Thirteen electrical units, 9 kg together and up to 180 x 140 mm, need a carrier in the nose of a cleaning robot, along with a 100 x 70 mm circuit board on four M3 posts, 90 x 60 mm apart, under a cover with two M5 screws. The same carrier props the front of a water tank, with 600 N spread over its top. From the centre of its footprint on the frame plate, M6 threads lie at ±70 mm lengthwise and ±313 mm across. A drip tray rests on top at 396.5 mm, with screws 5 mm ahead of the centre, ±150 mm across. The steering gear below needs ±145 mm across and 170 mm of height kept free. Another tank begins 120 mm behind the centre. A service hatch opens on the left, and cables must cross from side to side. Damp air, vibration; 300 a year.

A bridge answers both jobs: its top carries the tank and its legs are mounting walls. I laser-cut one piece of 6 mm S235 and bend it to a hat, 220 mm long, with legs 582 mm apart between their middles and feet turned outward to the frame's threads. It clears the steering gear with room to work.

The top sees 600 N x 582 mm / 8 = 44 N m, which is 33 MPa in a 220 x 6 mm section. The sheet is also thick enough to tap M5 directly, so units go on with plain screws and no nuts behind.

Isolator, contactor, fuses, the safety and stop relays and the board sit on the outside of the left leg, on the hatch's side, because they are what a mechanic reaches for. Motor controllers, the converter and the charge relay hang inside the legs, the computer outside on the right. A 36 mm hole in each leg takes a cable bush. Two M5 threads in the top hold the drip tray. Black paint keeps the damp off the steel, and medium thread-locker keeps the screws from shaking loose.

CAD program (FreeCAD, mm):

```python
"""Front rack, drawn where it stands in the robot: x runs rearward from the rear axle, +y is the robot's right, z is up from the floor.

The centre of its footprint on the frame plate is at (-615, 0, 301).
"""

import math
import FreeCAD as App
import Part
from FreeCAD import Vector

DECKING_Z, DECKING_T = 295, 6
FLOOR_Z = DECKING_Z + DECKING_T
LARGE_GROMMET = 36
TANK_JOINT_Z = 699
FLOOR_RIBS = ((-620, -440, -260, -80), 590)
DRIP_T = 1.5
DRIP_SCREWS = [(FLOOR_RIBS[0][0], s * 150) for s in (-1, 1)]
FRONT_RACK = ((-725, -505), 291, TANK_JOINT_Z - DRIP_T)
RACK_T = 6
RACK_FOOT = 46
RACK_UNITS = {  # side, outside or inside the leg, x from its middle, z, width, height, depth
    "Contactor": (-1, 1, -78, 630, 60, 70, 75), "Steering fuse": (-1, 1, -30, 630, 24, 60, 40), "Stop relay": (-1, 1, 10, 630, 44, 70, 50), "Safety relay": (-1, 1, 72, 630, 68, 80, 70),
    "Isolator": (-1, 1, -72, 520, 50, 60, 62), "Main fuse": (-1, 1, -12, 520, 56, 80, 38), "Fuse box": (-1, 1, 62, 520, 80, 80, 36),
    "Traction controller": (-1, -1, 0, 590, 170, 130, 62), "Steering controller": (-1, -1, 0, 430, 80, 110, 42), "Charge relay": (-1, -1, -78, 430, 50, 60, 50),
    "Computer": (1, 1, -14, 595, 170, 140, 68), "Cleaning controller": (1, -1, 0, 602, 180, 130, 58), "Converter": (1, -1, -12, 462, 150, 80, 45),
}
RACK_WAY = (85, 400)  # x from the middle, z
BOARD_Z = 405
BOARD_HOLES = [(sx * 45, sy * 30) for sx in (-1, 1) for sy in (-1, 1)]
BOARD_COVER_SCREWS = [(s * 35, 48) for s in (-1, 1)]
UP = Vector(0, 0, 1)
RIGHT = Vector(0, 1, 0)
SIDES = (-1, 1)


def rounded_path(points, radii):
    """The lines and arcs of a closed polyline with rounded corners."""
    corners = []
    for k, (p, r) in enumerate(zip(points, radii)):
        if not r:
            corners.append((p, p, p))
            continue
        a = (points[k - 1] - p).normalize()
        b = (points[(k + 1) % len(points)] - p).normalize()
        half = a.getAngle(b) / 2
        middle = p + (a + b).normalize() * (r / math.sin(half) - r)
        corners.append((p + a * (r / math.tan(half)), middle, p + b * (r / math.tan(half))))
    edges = []
    for k, (start, middle, end) in enumerate(corners):
        edges.append(Part.LineSegment(corners[k - 1][2], start).toShape())
        if radii[k]:
            edges.append(Part.Arc(start, middle, end).toShape())
    return Part.Wire(edges)


def through(points, diameter, t, z=0):
    """Cutters for upright holes through a sheet t thick whose underside is at z."""
    return [Part.makeCylinder(diameter / 2, t + 2, Vector(x, y, z - 1), UP) for x, y in points]


def leg_holes(places, diameter):
    """Cutters for holes through one leg, at each side, x from its middle and z."""
    (x0, x1), half, _ = FRONT_RACK
    return [
        Part.makeCylinder(diameter / 2, RACK_T + 2, Vector((x0 + x1) / 2 + x, side * half - RACK_T / 2 - 1, z), RIGHT)
        for side, x, z in places
    ]


def rack_feet(rack):
    (x0, x1), half, _ = rack
    return [(x, s * (half + 22)) for x in (x0 + 40, x1 - 40) for s in SIDES]


def unit_screws(name):
    side, _, x, z, _, height, _ = RACK_UNITS[name]
    return [(side, x, z + s * (height / 2 + 7)) for s in SIDES]


def board_posts():
    return [(-1, x, BOARD_Z + z) for x, z in BOARD_HOLES]


def board_cover_screws():
    return [(-1, x, BOARD_Z + z) for x, z in BOARD_COVER_SCREWS]


def rack_sheet(rack):
    (x0, x1), half, top = rack
    outer, inner, end = half + RACK_T / 2, half - RACK_T / 2, half + RACK_FOOT
    r_in, r_out = RACK_T, 2 * RACK_T
    section = [  # y, z, radius
        (-end, FLOOR_Z + RACK_T, 0),
        (-outer, FLOOR_Z + RACK_T, r_in),
        (-outer, top, r_out),
        (outer, top, r_out),
        (outer, FLOOR_Z + RACK_T, r_in),
        (end, FLOOR_Z + RACK_T, 0),
        (end, FLOOR_Z, 0),
        (inner, FLOOR_Z, r_out),
        (inner, top - RACK_T, r_in),
        (-inner, top - RACK_T, r_in),
        (-inner, FLOOR_Z, r_out),
        (-end, FLOOR_Z, 0),
    ]
    wire = rounded_path([Vector(x0, y, z) for y, z, _ in section], [r for _, _, r in section])
    sheet = Part.Face(wire).extrude(Vector(x1 - x0, 0, 0))
    return sheet.cut(through(rack_feet(rack), 6.6, RACK_T, FLOOR_Z))


def make_front_rack():
    rack = rack_sheet(FRONT_RACK)
    cutters = leg_holes([p for name in RACK_UNITS for p in unit_screws(name)] + board_cover_screws(), 5)
    cutters += leg_holes(board_posts(), 3)
    cutters += through(DRIP_SCREWS, 5, RACK_T, FRONT_RACK[2] - RACK_T)
    cutters += leg_holes([(s, *RACK_WAY) for s in SIDES], LARGE_GROMMET)
    return rack.cut(cutters)


result = make_front_rack()
Part.show(result)
```
